A freezer shelf rests on four small brackets that users lift out for washing, without tools. One pattern must serve all corners.

Each hooks into an upright rail of 1.5 mm sheet. The rail's slots are 16 mm high and 1.9 mm wide, 48 mm apart, with 10.5 mm of free depth behind the sheet. Take the slot's centre as datum: the shelf rests at that height. Its underside offers a flat strip from 3.4 to 13 mm out from the rail's face. Lips at the shelf's front and back hang 6 mm below the resting height, 16.8 mm to one side of the slot.

A full rack slides underneath, its top 43 mm below the resting height. A shelf carries up to 490 N, so each bracket takes 123 N. It works at −86 °C and is wiped with 70% ethanol. With twelve in each freezer, that makes 24,000 a year.

At 24,000 a year a blanking die pays, so the clip is stamped from 1.5 mm stainless 304, bent once and tumbled to take off the burrs. That thickness slips into the 1.9 mm slot.

The hook is 14 mm high. Lifted 7 mm it passes the 16 mm slot; lowered, it hangs 6 mm behind the slot's lower edge. It reaches 6.5 mm behind the sheet, within the 10.5 mm available.

The load tips the clip away from the rail, so the body runs down to a heel 34 mm below the shelf. The hook then catches on the slot's lower edge, 25 mm above the end of the heel's flat, and pulls with about 123 × 13 / 25 = 64 N. A longer body would hold better, but the rack's top is 43 mm down.

The ledge is 18 mm long and 14 mm wide, and stays at least 3.5 mm short of the shelf's lip. Loaded at its middle, its root sees about 123 × 7.75 / (18 × 1.5² / 6) = 141 MPa on average, more near the hook, so it needs a proof load. A 2 mm gap beside the hook frees the bend.

The part in CadQuery (millimetres):

```python
"""Shelf clip."""

import cadquery as cq

plate = (
    cq.Workplane("XY")
    .polyline([
        (0, -8), (0, -34), (4, -34), (22, -8), (22, -4), (2, -4),
        (2, 0), (-8, 0), (-8, -14), (-1.8, -14), (-1.8, -8),
    ])
    .close()
    .extrude(1.5)
    .edges("|Z and (<X or <Y)")
    .fillet(1)
    .edges(cq.selectors.NearestToPointSelector((-1.8, -14, 0.75)))
    .fillet(1)
)

# The section of a bent sheet, 1.5 thick with an inside radius of 1.5
flange = (
    cq.Workplane("YZ", origin=(4, 0, 0))
    .moveTo(-4, 0)
    .lineTo(-3, 0)
    .tangentArcPoint((0, 3), relative=False)
    .lineTo(0, 14)
    .lineTo(-1.5, 14)
    .lineTo(-1.5, 3)
    .tangentArcPoint((-3, 1.5), relative=False)
    .lineTo(-4, 1.5)
    .close()
    .extrude(18)
)

clip = plate.union(flange)

result = clip
```
